This link joins the shoulder and elbow of a palletizing robot, 300 a year. Datum is the shoulder axis, with x toward the elbow axis at 780 mm. Both reducers present their output faces in one plane, on the same side of the link: at the shoulder a 160 mm nose with twelve M10 on a 136 circle, at the elbow 118 mm with nine M8 on 96. Peak torques are 3,000 and 1,030 N m. The link's weight loads the shoulder drive. Two stop pins stand out toward the reducers: one with a 38 × 90 mm shank at (156, 109), pushed sideways with up to 32 kN, one 28 × 50 mm at (680, 84) with 12 kN. A 28 mm cable conduit must pass from one end to the other, sheltered. A diamond pin clocks each output, on its screw circle and midway between two screws: 8 mm at the shoulder, 75° from x toward y, and 5 mm at the elbow, at 60°. Each reducer's grease leaves through the link, by a way with an M10 × 1 plug, and each axis needs a 6 mm hole for the zeroing gauge.

The link should be light, stiff in torsion and hollow for the conduit, which points to a closed box. At 300 a year that is a sand casting on one long core, in A356 heat-treated to T6.

Walls are 9 mm. The box is 264 mm deep at the shoulder and 158 at its waist. Even there the full 3,000 N m gives only about 19 MPa, taking it as a rectangle 158 × 86. A run into the shoulder stop is worse: 32 kN at 190 mm from the axis is 6,080 N m, or 38 MPa if all of it reached the waist. The casting yields at about 165 MPa, so strength has plenty in hand.

Recesses on the outer side let the screws go in from behind, through floors 20 mm thick at the shoulder and 15 at the elbow. The shoulder's is round; the elbow's is drawn out toward the shoulder as far as x = 592 mm, and over that length the box is open on its outer side. It twists more there than a closed box would, and the sums above, which are for bending, do not say by how much. That is to be measured on the first casting; if the link gives too much, the side walls along the opening must be thickened inward, where the conduit leaves room. The conduit enters by one recess and leaves by the other. The pins stand in solid bosses, 74 and 56 mm across, because a pin pushed sideways at its tip would lever itself out of a 9 mm wall. Both reducer seats and both sockets are cut from one side in one set-up, which keeps the two axes parallel.

The model, in CadQuery:

```python
"""Upper arm. z runs along the axes toward the reducers, whose output faces lie at z = -94."""

import math
import cadquery as cq


def polar(r, angle, about=(0, 0)):
    return about[0] + r * math.cos(math.radians(angle)), about[1] + r * math.sin(math.radians(angle))


def circle_of(pcd, count, start=0, about=(0, 0)):
    return [polar(pcd / 2, start + 360 * k / count, about) for k in range(count)]


UPPER_L = 780
DRAFT = 1.5
STOCK = 3
LEAD = 0.8
PLAY = 0.03
CLEAR = {8: 9, 10: 11}
PLUG_M, PLUG_PITCH, PLUG_L = 10, 1, 8  # DIN 906 grease plugs
CLIP_M, CLIP_PITCH, CLIP_L = 5, 0.8, 9.5
ZERO_D, ZERO_DEPTH = 6, 7  # a pair of reamed holes across each axis takes the zeroing gauge

# Stop pins: diameter and length of the shank
SHOULDER_PIN = (38, 90)  # 570 J in 7 degrees, 32 kN
ELBOW_PIN = (28, 50)  # 140 J in 7 degrees, 12 kN
STOP_SCREW = 6

# Reducers: nose diameter, output screws and their places, dowel diameter
SHOULDER_GEAR = (160, 10, circle_of(136, 12), 8)
ELBOW_GEAR = (118, 8, circle_of(96, 9), 5)
SHOULDER_FACE = -94
ELBOW_FACE = -94
SHOULDER_STOP = (190, 35)  # radius and angle on the upper arm
UPPER_PARTING, UPPER_WALL, UPPER_FACE = -140, 9, -90
UPPER_ROWS = [(-132, -132, 132, -188, -96, 6), (20, -132, 132, -188, -96, 6), (130, -120, 116, -204, -98, 5), (250, -100, 88, -226, -118, 4.5), (420, -82, 76, -222, -122, 4.5),
              (580, -80, 78, -198, -112, 4.5), (690, -94, 96, -172, -99, 5), (775, -103, 103, -158, -96, 6), (883, -103, 103, -152, -96, 6)]
UPPER_ROOM = (85, 715)
HUB_BOSS_D, HUB_RECESS_D, HUB_FLOOR, HUB_SEAT = 236, 216, -116, -114
HEAD_BOSS_D, HEAD_RECESS_D, HEAD_FLOOR, HEAD_SEAT, HEAD_WINDOW = 184, 164, -111, -109, (640, 0, 48)
ELBOW_STOP = (130, 140)  # radius and angle about the elbow
UPPER_STOPS = [polar(*SHOULDER_STOP), polar(*ELBOW_STOP, (UPPER_L, 0))]
ARM_PINS, STOP_ROOTS = (SHOULDER_PIN, ELBOW_PIN), [(138, 92), (UPPER_L - 78, 62)]  # where their bosses run into the arm
STOP_BOSSES, STOP_FLOOR = (74, 56), 10  # solid round each socket and under it
UPPER_PLUGS, UPPER_CLIPS, UPPER_ZERO = [(0, -18), (UPPER_L, -8)], [(36, 12), (UPPER_L - 10, 20)], 130
ELBOW_AT = (UPPER_L, 0)
STOP_SEATS = list(zip(ARM_PINS, UPPER_STOPS, STOP_ROOTS, STOP_BOSSES))


def dowel_at(screws, about=(0, 0)):
    """On a bolt circle, midway between two screws."""
    x, y = screws[len(screws) // 4]
    return polar(math.hypot(x, y), math.degrees(math.atan2(y, x)) - 180 / len(screws), about)


def turned(profile, plane, origin):
    """Revolves a profile of (radius, level) about the plane's y axis."""
    return cq.Workplane(plane, origin=origin).polyline(profile).close().revolve(360, (0, 0, 0), (0, 1, 0))


def boss(d, z0, z1, at=(0, 0)):
    """A cast boss, d across at z0, that narrows by the draft toward z1."""
    r = d / 2 - abs(z1 - z0) * math.tan(math.radians(DRAFT))
    return turned([(0, z0), (d / 2, z0), (r, z1), (0, z1)], "XZ", (*at, 0))


def drawn(a, b, z0, z1, edge=0):
    """Extrudes a belt round two circles (x, y, r) from z0 to z1 with draft, and rounds the far edge."""
    runs = []
    for c, d in ((a, b), (b, a)):
        normal = math.degrees(math.atan2(d[1] - c[1], d[0] - c[0]) - math.acos((c[2] - d[2]) / math.dist(c[:2], d[:2])))
        runs.append((polar(c[2], normal, c), polar(d[2], normal, d)))
    (p, q), (r, s) = runs
    body = (
        cq.Workplane("XY", origin=(0, 0, z0))
        .moveTo(*p)
        .lineTo(*q)
        .tangentArcPoint(r, relative=False)
        .lineTo(*s)
        .tangentArcPoint(p, relative=False)
        .close()
        .extrude(z1 - z0, taper=DRAFT)
    )
    if edge:
        body = body.faces(">Z" if z1 > z0 else "<Z").edges().fillet(edge)
    return body


def bore(d, mouth, floor, at):
    """An H7 bore with a lead-in."""
    return turned([(0, floor), (d / 2, floor), (d / 2, mouth - LEAD), (d / 2 + LEAD, mouth), (0, mouth)], "XZ", (*at, 0))


def tapped(m, pitch, mouth, depth, deep, at):
    """A tapped hole that goes up from its mouth; deep is the depth of its drill."""
    core = round(m - pitch + 0.01, 1) / 2
    end, under = mouth + depth, mouth + deep
    tip = under + core * math.tan(math.radians(20))
    return turned([(0, tip), (core, under), (core, end), (m / 2, end), (m / 2, mouth), (0, mouth)], "XZ", (*at, 0))


def section(x, y0, y1, z0, z1, n, mid, draft):
    """An arm's outline across x, widest at the parting mid and drafted both ways. n: 2 is an ellipse, 6 nearly square."""
    y, half, edges = (y0 + y1) / 2, (y1 - y0) / 2, []
    turns = [k * math.pi / 400 for k in range(401)]
    for high in (z1 - mid, z0 - mid):
        lean = math.tan(math.radians(draft)) * abs(high)
        rise = [math.sin(t) ** (2 / n) if 0 < k < 400 else 0 for k, t in enumerate(turns)]
        fine = [cq.Vector(x, y + (half - lean * r) * math.copysign(abs(math.cos(t)) ** (2 / n), math.cos(t)), mid + high * r) for t, r in zip(turns, rise)]
        run = [0]
        for a, b in zip(fine, fine[1:]):
            run.append(run[-1] + (b - a).Length)
        points = [fine[0]]
        for k in range(1, 16):
            s = run[-1] * k / 16
            i = sum(v <= s for v in run) - 1
            points.append(fine[i] + (fine[i + 1] - fine[i]) * ((s - run[i]) / (run[i + 1] - run[i])))
        points.append(fine[-1])
        ways = [cq.Vector(0, -lean, way * high).normalized() * (run[-1] / 16) for way in (1, -1)]
        edges.append(cq.Edge.makeSpline(points, tangents=ways, parameters=list(range(17)), scale=False))
    return cq.Wire.assembleEdges(edges)


def round_end(row, depth, mid):
    """Rows that close an end as a barrel about z."""
    x, y0, y1, z0, z1, n = row
    steps = [(f, 1 - (1 - f) ** 4 * 1.3) for f in (0.12, 0.2, 0.3, 0.4, 0.5, 0.6, 0.7, 0.8, 0.87, 0.93, 0.97, 0.99, 1)]
    return [(x + depth * (1 - math.sqrt(1 - f * f)), y0 * f, y1 * f, mid + (z0 - mid) * g, mid + (z1 - mid) * g, n) for f, g in steps]


def even(rows, count):
    """Rows at even steps, on curves through the given ones that never overshoot."""
    steps = [math.hypot(b[0] - a[0], max(abs(v - u) for u, v in zip(a[1:5], b[1:5]))) for a, b in zip(rows, rows[1:])]
    rates = [[(v - u) / h for u, v in zip(a, b)] for a, b, h in zip(rows, rows[1:], steps)]
    slopes = [rates[0], *([2 * p * q / (p + q) if p * q > 0 else 0 for p, q in zip(a, b)] for a, b in zip(rates, rates[1:])), rates[-1]]
    out = []
    for i in range(count):
        s, k = i * sum(steps) / (count - 1), 0
        while k < len(steps) - 1 and s > steps[k]:
            s, k = s - steps[k], k + 1
        t, h = s / steps[k], steps[k]
        out.append([(1 + 2 * t) * (1 - t) ** 2 * a + t * (1 - t) ** 2 * h * p + t * t * (3 - 2 * t) * b + t * t * (t - 1) * h * q for a, b, p, q in zip(rows[k], rows[k + 1], slopes[k], slopes[k + 1])])
    return out


def lofted(rows, mid, count, draft):
    return cq.Workplane(obj=cq.Solid.makeLoft([section(*r, mid, draft) for r in even(rows, count)]))


def room_rows(rows, wall, span):
    """The rows of the room inside an arm, between two places along it."""
    return [(r[0], r[1] + wall, r[2] - wall, r[3] + wall, r[4] - wall, r[5]) for r in even(rows, 120) if span[0] <= r[0] <= span[1]]


stop_bosses = []
for (shank_d, shank), at, root, d in STOP_SEATS:
    ends = (*at, d / 2), (*root, d / 2)
    stop_bosses.append(drawn(*ends, UPPER_PARTING, UPPER_FACE))
    stop_bosses.append(drawn(*ends, UPPER_PARTING, min(UPPER_FACE - shank - STOP_FLOOR, UPPER_PARTING - STOP_FLOOR), edge=8))

# Outside
first, *rows, last = UPPER_ROWS
arm = lofted(round_end(first, first[2], UPPER_PARTING) + rows + round_end(last, -last[2], UPPER_PARTING)[::-1], UPPER_PARTING, 40, 2 * DRAFT)
arm = arm.union(boss(HUB_BOSS_D, UPPER_PARTING + 8, UPPER_FACE))
arm = arm.union(boss(HEAD_BOSS_D, UPPER_PARTING + 8, UPPER_FACE, ELBOW_AT))
for stop_boss in stop_bosses:
    arm = arm.union(stop_boss)

# The room inside, clear of the stop bosses
core = lofted(room_rows(UPPER_ROWS, UPPER_WALL, UPPER_ROOM), UPPER_PARTING, 16, 2 * DRAFT)
for stop_boss in stop_bosses:
    core = core.cut(stop_boss)
arm = arm.cut(core)

# Recesses and window on the outer side
arm = arm.cut(boss(HUB_RECESS_D, HUB_FLOOR, -240))
arm = arm.cut(boss(HEAD_RECESS_D, HEAD_FLOOR, UPPER_PARTING, ELBOW_AT))
arm = arm.cut(drawn(HEAD_WINDOW, (*ELBOW_AT, HEAD_RECESS_D / 2 + 1), UPPER_PARTING + 4, -230))

# Inner side: pilot, screw holes and dowel hole for each reducer's output
for (nose_d, out_m, out_at, dowel_d), face, under, at in (
    (SHOULDER_GEAR, SHOULDER_FACE, HUB_FLOOR, (0, 0)),
    (ELBOW_GEAR, ELBOW_FACE, HEAD_FLOOR, ELBOW_AT),
):
    arm = arm.cut(bore(nose_d + PLAY, UPPER_FACE, face, at))
    arm = arm.cut(cq.Workplane("XY", origin=(*at, under)).pushPoints(out_at).circle(CLEAR[out_m] / 2).extrude(face - under))
    arm = arm.cut(bore(dowel_d + PLAY, face, under, dowel_at(out_at, at)))

# Sockets of the stop pins
for (shank_d, shank), at, _, _ in STOP_SEATS:
    arm = arm.cut(bore(shank_d, UPPER_FACE, UPPER_FACE - shank, at))

# Outer side: seats, clips and grease ways, tapped for their plugs
for seat_d, seat, face, at, clip, plug in (
    (160, HUB_SEAT, SHOULDER_FACE, (0, 0), UPPER_CLIPS[0], UPPER_PLUGS[0]),
    (116, HEAD_SEAT, ELBOW_FACE, ELBOW_AT, UPPER_CLIPS[1], UPPER_PLUGS[1]),
):
    arm = arm.cut(cq.Workplane("XY", origin=(*at, seat)).circle(seat_d / 2).extrude(-STOCK))
    arm = arm.cut(tapped(CLIP_M, CLIP_PITCH, seat, CLIP_L, CLIP_L + 3 * CLIP_PITCH, clip))
    arm = arm.cut(tapped(PLUG_M, PLUG_PITCH, seat, PLUG_L + 2, face - seat + 0.5, plug))

# Front and back: zeroing holes
for x, mouth, way in ((0, UPPER_ROWS[0][1], 1), (UPPER_L, UPPER_ROWS[-1][2], -1)):
    r, drill_r, end = ZERO_D / 2, (ZERO_D - 0.2) / 2, mouth + way * ZERO_DEPTH
    tip = end + way * drill_r * math.tan(math.radians(20))
    arm = arm.cut(turned([(0, tip), (drill_r, end), (r, end), (r, mouth), (0, mouth)], "XY", (x, 0, -UPPER_ZERO)))

# Back: stop screws, two thirds down the shank, where the socket bears least
for (shank_d, shank), (x, y), _, d in STOP_SEATS:
    arm = arm.cut(
        cq.Workplane("XZ", origin=(x, y + d / 2, UPPER_FACE - round(2 * shank / 3)))
        .circle(STOP_SCREW / 2)
        .extrude((d - shank_d) / 2 + 1)
    )

result = arm
```
